Design a cover for the vacuum port of a gauge, to keep the sealing face clean and unscratched from final cleaning until the gauge is installed.

The port is a KF16 flange in 316L steel: 30 mm outside diameter, with a cylindrical rim 3 mm long. Behind the rim the back slopes at 15° down to a 16 mm hub. The front face has a 17.2 mm recess, 2.5 mm deep, which takes the customer's centring ring and must stay free of debris.

A gloved hand pushes the cover on and pulls it off, without tools. It must not fall off in its bag during shipping. It sees no vacuum and no process gas. One per gauge, 3,000 a year.

The cover touches a sealing face, so it must be softer than steel and shed nothing when it is snapped on. I mould it in LDPE as a shallow cup with a closed 1.3 mm floor, which covers the face and the recess.

The bore is 30.3 mm at the floor, 0.15 mm clear of the rim all round, and opens slightly towards the mouth. Friction alone would be unreliable at that clearance, so three beads catch behind the rim. Their tips stand 0.3 mm inside the rim's radius and 0.7 mm behind its edge. Each covers only 15° of the circle; a full ring would have to stretch the whole wall. The beads slope on both sides, about 17° for pushing on and 25° for pulling off, so they also spring off the mould core. The wall runs 6 mm up from the floor, which takes it past the 3 mm rim with room for the beads.

The model, in build123d:

```python
"""Flange cap."""

from build123d import *

PLAY, EDGE = 0.1, 0.3
CAP_WALL = 1.3
KF_D = 30
KF_RIM = 3
FLANGE_CAP_H, CAP_BEAD, CAP_BEAD_ARC = 6, 0.3, 15
THIRDS = (30, 150, 270)

r = KF_D / 2
with BuildPart() as p:
    with BuildSketch(Plane.XZ):
        Polygon((0, -CAP_WALL), (r + CAP_WALL / 2, -CAP_WALL), (r + CAP_WALL - PLAY, -CAP_WALL / 2), (r + CAP_WALL, FLANGE_CAP_H),
                (r + EDGE, FLANGE_CAP_H), (r + 1.5 * PLAY, 0), (0, 0), align=None)
    revolve(axis=Axis.Z)
    for angle in THIRDS:  # three short beads with a 25 degree back
        with BuildSketch(Plane.XZ.rotated((0, 0, angle))):
            Polygon((r + EDGE, KF_RIM - 0.6), (r + EDGE, FLANGE_CAP_H - EDGE), (r - CAP_BEAD, KF_RIM + 0.7), align=None)
        revolve(axis=Axis.Z, revolution_arc=CAP_BEAD_ARC)

result = p.part
```
